A 55 g flying toy rests on three small wheels. This leg carries one of the two rear ones and is glued to the foam airframe. Each toy takes one left and one right, 400,000 a year in all.

Heights are from the floor, directly under the wheel:
- Wheel: 8 mm in diameter, hub 3.2 mm long, free to turn at a height of 4 mm.
- Axle: a steel pin 1.2 mm in diameter and 6 mm long, with a 1.28 mm knurl over its last 1.2 mm. It stays fixed in the leg.
- Airframe: a foam pylon ends at 16.7 mm, 8.6 mm square, with a central hole that goes up to 25.1 mm and narrows on the way from 2.56 to 2.26 mm square.

A hard landing on this wheel alone gives 3.2 N upward, and some side load comes with it. The foam starts to crush at roughly 0.25 MPa.

Foam is the weak partner here, so the leg spreads its load. A flange 7.4 mm square and 1.2 mm thick bears on the pylon: 3.2 N over the 49 mm² around the peg is 0.07 MPa, well below crushing.

A peg 2.4 mm square and 7.8 mm long above the flange enters the hole and takes the side loads. Near its tip it squeezes the foam by up to 0.05 mm a side. It ends 0.6 mm short of the hole's end, which leaves room for glue.

Below, a fork leaves 3.6 mm for the 3.2 mm hub and 0.4 mm over the tyre. Its tines are 1.2 mm thick and end 2.5 mm above the floor. The bore of 1.19 mm grips the pin, the knurl locks it, and a countersink leads it in.

ABS suits the press fit and the glue, and is injection moulded. Fork, flange and peg are symmetrical from side to side, so one tool serves left and right.

The part in build123d (millimetres):

```python
"""Main leg."""

import math
from build123d import *

SIDES = (1, -1)  # front and rear half of the flange
UP = (Align.CENTER, Align.CENTER, Align.MIN)
DRAFT = 1  # degrees, where a block is given none; the flange has 0.7
WHEEL_D = 8
AXLE_D = 1.2
AXLE_L = 6
AXLE_GRIP = 0.01
MAIN_LEG = (31.5, 37, 15.5)
MAIN_PYLON = (8.6, 8.6)
FORK_GAP, FORK_L, FORK_TOP, SHANK_W = 3.6, 3, 9.8, 3.6
FLANGE_T, FLANGE_IN = 1.2, 0.6  # a leg's flange lies so far inside its pylon's edge
PEG = 2.4
PEG_H = 9


def tan(degrees):
    return math.tan(math.radians(degrees))


def flipped(points):
    return [(-p[0], *p[1:]) for p in points]


def block(x, y, width, length, z0, z1, draft=DRAFT, radius=0):
    """A drafted block, width by length at z0, narrowing toward z1."""
    high, way = abs(z1 - z0), math.copysign(1, z1 - z0)
    less = high * tan(draft)
    solid = Solid.make_wedge(width, high, length, less, less, width - less, length - less, Plane((x - width / 2, y + way * length / 2, z0), (1, 0, 0), (0, -way, 0)))
    return solid.fillet(radius, solid.edges().group_by(Axis.Z)[1]) if radius else solid


height = MAIN_LEG[2]
pylon = MAIN_PYLON

axle = WHEEL_D / 2
with BuildPart() as part:
    with BuildSketch(Plane.XZ):
        Polygon(*(half := [(AXLE_L / 2, 0), (AXLE_L / 2, FORK_TOP - 0.7), (SHANK_W / 2, FORK_TOP), (SHANK_W / 2, height + FLANGE_T / 2)]), *flipped(half)[::-1], align=None)
        Rectangle(FORK_GAP, 2 * (WHEEL_D + 0.4), mode=Mode.SUBTRACT)
    extrude(amount=FORK_L / 2, both=True)
    with BuildSketch(Plane.YZ):
        with Locations((0, axle - FORK_L / 2 + 15)):
            SlotOverall(30, FORK_L, rotation=90)
    extrude(amount=AXLE_L, both=True, mode=Mode.INTERSECT)
    add([block(0, height + FLANGE_T / 2, pylon[0] - 2 * FLANGE_IN, FLANGE_T, 0, s * (pylon[1] / 2 - FLANGE_IN), 0.7).moved(Rot(90, 0, 0)) for s in SIDES])
    with Locations((0, 0, height)):
        Box(PEG, PEG, PEG_H, align=UP)
    chamfer(part.edges().group_by(Axis.Z)[-1], 0.4)
    with Locations(Pos(AXLE_L / 2, 0, axle) * Rot(0, 90, 0)):
        CounterSinkHole((AXLE_D - AXLE_GRIP) / 2, AXLE_D / 2 + 0.2, AXLE_L, 90)

result = part.part
```
